The camera boom of our cart turns on a vertical steel spindle. This knuckle joins that spindle to the bracket of the first lifting link. Quantity: 300 a year.

Datum: the link's lift pivot, x toward the link, z up. The bracket's plate, 66 × 90 mm, bolts on at x = −52 with four M6 at y = ±24, z = ±32, and a 20 mm pilot. The spindle's axis is at x = −85; it is 40 mm in diameter, a press fit, and its 46 mm collar rests at z = −13. The fixed mount begins at z = −47. In it runs an arc groove of 29.5 mm radius for a 6 mm stop pin, 24 mm long, at 30° from the x axis.

A 5 mm lid closes the top, from z = 40, with two M3 at (−56.5, ±10). Under it hang three plugs, 24 mm long across the arm, whose leads bend down within 21 mm of the centre.

Loads: 93 N m bending on the spindle, and 60 N m turning against the stop.

The boom's bending enters through the spindle's seat, so that end stays solid: 32 mm of metal from the underside at z = −45 up to the collar. Over that length 93 N m gives a peak pressure of 6 × 93,000 / (40 × 32²) = 14 MPa in the bore, and 13 mm of wall remains each side.

Above the seat the knuckle is a pocket with 3 mm walls, 60 mm wide inside, which takes plugs and bent leads. The wall toward the bracket is 9 mm for the M6 threads.

The stop pin sits 18 mm deep and stands out 6 mm. 60 N m at 29.5 mm is 2.0 kN, on average 19 MPa in its hole and about five times that at the mouth, still under half of yield.

It is milled from 6061-T6. A casting would need its own tool for 300 a year, and bore and faces would still be machined. It is powder coated, with fits masked.

The model, in OpenSCAD:

```openscad
// Swivel neck.

$fn = 192;

NECK = 85;
KNUCKLE_W = 66;
KNUCKLE_H = 90;
KNUCKLE_WALL = 3;
EDGE_R = 4;
LID_T = 5;
KNUCKLE_TOP = KNUCKLE_H / 2 - LID_T;
FLANGE_BACK = -52;
ROOM_FRONT = -61;
ROOM_R = 8.5;
FLANGE_SCREWS = [for (y = [-24, 24], z = [-32, 32]) [y, z]];
LID_SCREWS = [for (y = [-10, 10]) [(FLANGE_BACK + ROOM_FRONT) / 2, y]];
PILOT_D = 20;
BIG_D = 40;
NECK_FLOOR = -13;
SWIVEL_STOP_R = 29.5;
SWIVEL_STOP_D = 6;
SWIVEL_STOP_L = 24;
SWIVEL_STOP_WAY = 30;
DOWEL_FIT = 0.02;
FRONT_WALL = FLANGE_BACK - ROOM_FRONT;
eps = 0.6;

// Holes start at the origin and go up along z.

// A through hole, chamfered to diameter sink where it starts.
module drilled(d, depth, sink) {
    rotate_extrude()
        polygon([
            [0, -eps], [sink / 2, -eps], [sink / 2, 0],
            [d / 2, (sink - d) / 2], [d / 2, depth + eps], [0, depth + eps]
        ]);
}

// A blind thread, with its core drilled three pitches deeper.
module tapped(d, pitch, depth) {
    core = d - pitch;
    rotate_extrude()
        polygon([
            [0, -eps], [d / 2, -eps], [d / 2, depth],
            [core / 2, depth], [core / 2, depth + 3 * pitch], [0, depth + 3 * pitch]
        ]);
}

// A blind press fit for a dowel, with its core drilled 1 deeper.
module dowelled(dowel, depth) {
    d = dowel - DOWEL_FIT;
    sink = dowel + 0.6;
    core = dowel - 0.15;
    rotate_extrude()
        polygon([
            [0, -eps], [sink / 2, -eps], [sink / 2, 0],
            [d / 2, (sink - d) / 2], [d / 2, depth],
            [core / 2, depth], [core / 2, depth + 1], [0, depth + 1]
        ]);
}

// Half of the body's upright section, rounded at the bottom.
module half_section() {
    r = KNUCKLE_W / 2;
    bottom = -KNUCKLE_H / 2;
    hull() {
        translate([r - EDGE_R, bottom + EDGE_R]) circle(EDGE_R);
        translate([0, bottom]) square([r - EDGE_R, KNUCKLE_H - LID_T]);
        translate([0, bottom + EDGE_R]) square([r, KNUCKLE_H - LID_T - EDGE_R]);
    }
}

module knuckle_body() {
    translate([-NECK, 0, 0])
        hull() {
            rotate_extrude() half_section();
            rotate([90, 0, 90])
                linear_extrude(NECK + FLANGE_BACK)
                    for (side = [0, 1]) mirror([side, 0]) half_section();
        }
}

// Round at the back, flat with rounded corners at the front.
module neck_room() {
    r = KNUCKLE_W / 2 - KNUCKLE_WALL;
    hull() {
        translate([-NECK, 0])
            intersection() {
                circle(r);
                translate([-2 * r, -2 * r]) square([2 * r, 4 * r]);
            }
        for (side = [-1, 1])
            translate([ROOM_FRONT - ROOM_R, side * (r - ROOM_R)]) circle(ROOM_R);
    }
}

module knuckle_front_holes() {
    translate([FLANGE_BACK, 0, 0]) rotate([0, -90, 0])
        drilled(PILOT_D, FRONT_WALL, PILOT_D + 1);
    for (p = FLANGE_SCREWS)
        translate([FLANGE_BACK, p[0], p[1]]) rotate([0, -90, 0])
            tapped(6, 1, 12);
}

module knuckle_lid_holes() {
    for (p = LID_SCREWS)
        translate([p[0], p[1], KNUCKLE_TOP]) rotate([180, 0, 0])
            tapped(3, 0.5, 9);
}

module neck_bore() {
    translate([-NECK, 0, NECK_FLOOR]) rotate([180, 0, 0])
        drilled(BIG_D, KNUCKLE_H / 2 + NECK_FLOOR, BIG_D + 1);
}

module neck_stop_hole() {
    translate([
        -NECK + SWIVEL_STOP_R * cos(SWIVEL_STOP_WAY),
        SWIVEL_STOP_R * sin(SWIVEL_STOP_WAY),
        -KNUCKLE_H / 2
    ])
        dowelled(SWIVEL_STOP_D, SWIVEL_STOP_L - 6);
}

difference() {
    knuckle_body();
    translate([0, 0, NECK_FLOOR]) linear_extrude(KNUCKLE_H) neck_room();
    neck_bore();
    knuckle_front_holes();
    knuckle_lid_holes();
    neck_stop_hole();
}
```
